Each stator slot of a 415 V motor needs insulation between its enamelled coil and the steel core.

Slot, measured by radius from the motor's axis: 5.6 wide at 39.3, widening evenly to 8.4 at 50.5, with 2.5 corner radii at the bottom. The core is 80 long and its sheets have sharp edges. An inserter draws the coils in from the bore side, lengthwise through the core, and they start to spread sideways 4 mm beyond each end of it. Together with them it draws in a folded wedge that closes the slot, its legs lapping 2.5 mm inside your part. Then everything is varnished and baked.

Copper room is short: every tenth of a millimetre counts. The winding may run at 155 °C for years. There are 24 slots a motor, so 72,000 pieces a year.

Paper gives the thinnest wall that can be folded into a slot, and aramid stands 155 °C where cellulose chars. At 0.3 thick it takes 0.6 of the slot's width and still resists the wires being drawn in.

The section is a U that follows the slot: two straight legs up to the 39.3 radius, and a floor with 2.5 radii outside. It stays open towards the bore for the coil, and the full-height legs give the wedge its lap.

It is 86 long, 3 past the core at each end. That keeps the wire off the sharp end sheets and lengthens the path over the surface from copper to steel; it still stops 1 mm before the coils spread. Varnish fixes it, but only once the coils are in. Until then a plain liner has nothing to stop the inserter from dragging it along the slot, and a slip of 3 bares a sharp end sheet to the wire. So each end has a cuff: 2.5 more of paper, folded back outwards, whose edge catches on the end sheet once the liner is 0.5 off its middle place. That still leaves 2.5 of paper past the core at one end, and 0.5 before the coils spread at the other. With this play the cuffs also fit a core that is up to 1 too long.

The blank is a plain rectangle 91 long, cut on a steel-rule die. Its ends are folded back first, then the whole is folded over a form. It is pushed lengthwise into the empty slot with the leading cuff pressed flat, which springs out beyond the far end sheet. In place, the cuffs take no copper room in the slot.

The part in OpenSCAD (millimetres):

```openscad
// Slot liner.

$fn = 96;

CORE_L = 80;
SLOT_R = [39.3, 50.5];
SLOT_W = [5.6, 8.4];
SLOT_CORNER = 2.5;
LINER_T = 0.3;
CUFF = 3;
CUFF_PLAY = 0.5;  // from each cuff's edge to the end sheet
eps = 0.01;

// A stator slot between parallel teeth, or the room inside its liner,
// or with a negative inset the outside of the liner's cuffs.
// mouth carries the flanks on past the slot's narrow end.
module slot_section(inset = 0, mouth = 0) {
    r0 = SLOT_R[0];
    r1 = SLOT_R[1] - inset;
    w0 = SLOT_W[0] / 2 - inset;
    w1 = SLOT_W[1] / 2 - inset;
    r = SLOT_CORNER - inset;

    slope = (w1 - w0) / (r1 - r0);
    sweep = 90 + atan(slope);
    cx = r1 - r;
    cy = w0 + (cx - r0) * slope - r * sqrt(1 + slope * slope);
    steps = ceil($fn * sweep / 360);

    corner = [for (i = [0 : steps])
        let (a = sweep * i / steps)
        [cx + r * cos(a), cy + r * sin(a)]];
    upper = concat(corner, [[r0 - mouth, w0 - mouth * slope]]);
    lower = [for (i = [len(upper) - 1 : -1 : 0]) [upper[i][0], -upper[i][1]]];

    polygon(concat(upper, lower));
}

module liner() {
    translate([0, 0, -CUFF])
        linear_extrude(height = CORE_L + 2 * CUFF)
            difference() {
                slot_section();
                slot_section(LINER_T, mouth = eps);
            }

    // The cuffs lie folded back on the liner, which doubles its wall there.
    for (z = [-CUFF, CORE_L + CUFF_PLAY])
        translate([0, 0, z])
            linear_extrude(height = CUFF - CUFF_PLAY)
                difference() {
                    slot_section(-LINER_T);
                    slot_section(LINER_T, mouth = eps);
                }
}

liner();
```
